When someone feeds sheet through our shear, its edge comes to rest against this part, which sets the length cut off. It rides on two 8 mm steel rods that run front to back, 21 mm either side of the machine's centreline and 11 mm below the table's top. The rods must be held firmly and square.

Sheet up to 1.5 mm thick lies level with the table, between a fence face 86 mm left of centre and the blade's right end, 82 mm right of centre. Narrow strip along the fence must touch the stop too. At rest the blade's lowest point is 3.5 mm above the table, and it must clear the stop. At short settings the blade comes down on the stop and pushes it aside, rubbing across it.

Hands push with about 50 N, anywhere along it. 1,000 a year.

A straight flat bar does this, so I saw it from 22 × 10 mm 6061 and ream both rod holes in one set-up, which keeps the rods parallel. Hard anodising protects it where the blade rubs. The rod holes are plugged for it: a coat 0.05 mm thick grows by half its thickness on each wall, which would narrow them by 0.05 mm and turn a 0.03 mm press into 0.08 mm.

It is 168 mm long, set 3 mm left of the machine's centre. That takes it to 87 mm on the left, 1 mm past the fence's face, so even the narrowest strip meets it.

Its top stands 3 mm above the table: 1.5 mm over the thickest sheet and 0.5 mm under the raised blade. The rods pass 3 mm below the bar's middle, which leaves 4 mm of metal under each hole.

The holes are 7.97 mm for a press fit on the 8 mm rods. The worst push is at the left end, 66 mm from a rod: 50 × 66 gives 3.3 N m, 14 MPa through the rod's hole and, with the stretch between the rods bending too, at most about 0.06 mm of bending, which doesn't show in a cut length.

The part in OpenSCAD (millimetres):

```openscad
// Stop bar. The origin is the middle of the face that the sheet meets,
// 3 mm left of the machine's centreline and 8 mm below the table's top.
// x points to the user's left, y up and z to the rear.

$fn = 96;

PRESS = 0.03;
GIB_ROOM = 6;
CUT_Y = GIB_ROOM / 2;  // middle of slide and blades
ROD_D = 8;
ROD_Y = 21;
STOP_L = 168;
STOP_H = 22;
STOP_T = 10;
STOP_RISE = 3;
SIDES = [-1, 1];
eps = 0.01;

module bar() {
    difference() {
        translate([-STOP_L / 2, -STOP_H / 2, 0])
            cube([STOP_L, STOP_H, STOP_T]);
        for (s = SIDES)
            translate([s * ROD_Y - CUT_Y, -STOP_RISE, -eps])
                cylinder(d = ROD_D - PRESS, h = STOP_T + 2 * eps);
    }
}

bar();
```
